An acrylic dome closes the front of an ROV's electronics tube. Design the ring that holds it; five a year.

Datum: the face of the tube's end flange, on the tube's axis. The flange is 114 mm in diameter, with six M3 threads on a 108 mm circle. The dome's foot lies on it, 101 mm in diameter and 4 mm thick, over a face O-ring. Above the foot the dome is a half sphere of 43 mm outside radius, with its centre 4 mm above the datum.

Water pressure seats the dome. The ring has only to press the O-ring flat, some 600 N all round, and must not strain the acrylic. A camera tilts inside, so hide as little of its view as you can. Nothing may stand out beyond the tube. Salt water.

The ring should clamp the dome without the screws' torque reaching it. So it has a recess 4.1 mm deep, 0.1 mm more than the dome's foot is thick, and bottoms on the flange. In a recess of just 4 mm, a foot that is 0.1 mm thicker would keep the ring off the flange, and the acrylic would take the screws' whole pull. The O-ring, a 2 mm cord in a groove 1.6 mm deep, is still squeezed by 0.3 mm, or 15%, and water pressure closes the last 0.1 mm as the ROV dives. The foot is measured before the recess is turned; if it isn't 4 mm thick, the recess follows it, always 0.1 mm deeper.

The recess is 101.4 mm wide, 0.2 mm clear of the foot all round, so the acrylic isn't gripped sideways. Above it a 3.9 mm lip reaches in to an 88 mm bore, 1 mm from the sphere. With 2 N per millimetre and a lever of at most 6.7 mm, the lip's whole reach, the lip sees 13.4 / (3.9² / 6) = 5.3 MPa.

The whole ring is only 8 mm high, so it covers just the lowest 4 mm of the half sphere.

Outside it is flush with the tube at 114 mm. The six 3.4 mm holes have little room: 1.6 mm of metal inside them and 1.3 outside. That calls for metal, so it is turned in 6061, drilled and anodised.

The part in CadQuery (millimetres):

```python
"""Dome ring."""

import math
import cadquery as cq

CLEAR = {2: 2.4, 2.2: 2.6, 2.5: 2.7, 2.9: 3.2, 3: 3.4, 3.5: 4, 4: 4.5, 4.2: 4.5, 5: 5.5, 6: 6.6}
MAIN = (114, 102, 320, 82, 90, 108, 6)
DOME_R = 43
DOME_FLANGE_D = 101
DOME_FLANGE_T = 4  # the dome's foot, to be measured before the recess is turned
DOME_FOOT_PLAY = 0.1  # the recess is so much deeper, so that the ring bottoms on the flange and not on the acrylic
DOME_RING_T = 8


def polar(radius, angle):
    return radius * math.cos(math.radians(angle)), radius * math.sin(math.radians(angle))


def bolt_circle(tube):
    return [polar(tube[5] / 2, 360 * (k + 0.5) / tube[6]) for k in range(tube[6])]


RECESS = DOME_FLANGE_T + DOME_FOOT_PLAY
DOME_RING_BORE = ((DOME_FLANGE_D / 2 + 0.2, 0), (DOME_FLANGE_D / 2 + 0.2, RECESS), (DOME_R + 1, RECESS), (DOME_R + 1, DOME_RING_T))


def make_dome_ring():
    return (
        cq.Workplane("XZ")
        .polyline([*DOME_RING_BORE, (MAIN[0] / 2, DOME_RING_T), (MAIN[0] / 2, 0)])
        .close()
        .revolve(360, (0, 0), (0, 1))
        .faces(">Z")
        .workplane(origin=(0, 0, 0))
        .pushPoints(bolt_circle(MAIN))
        .hole(CLEAR[3])
    )


result = make_dome_ring()
```
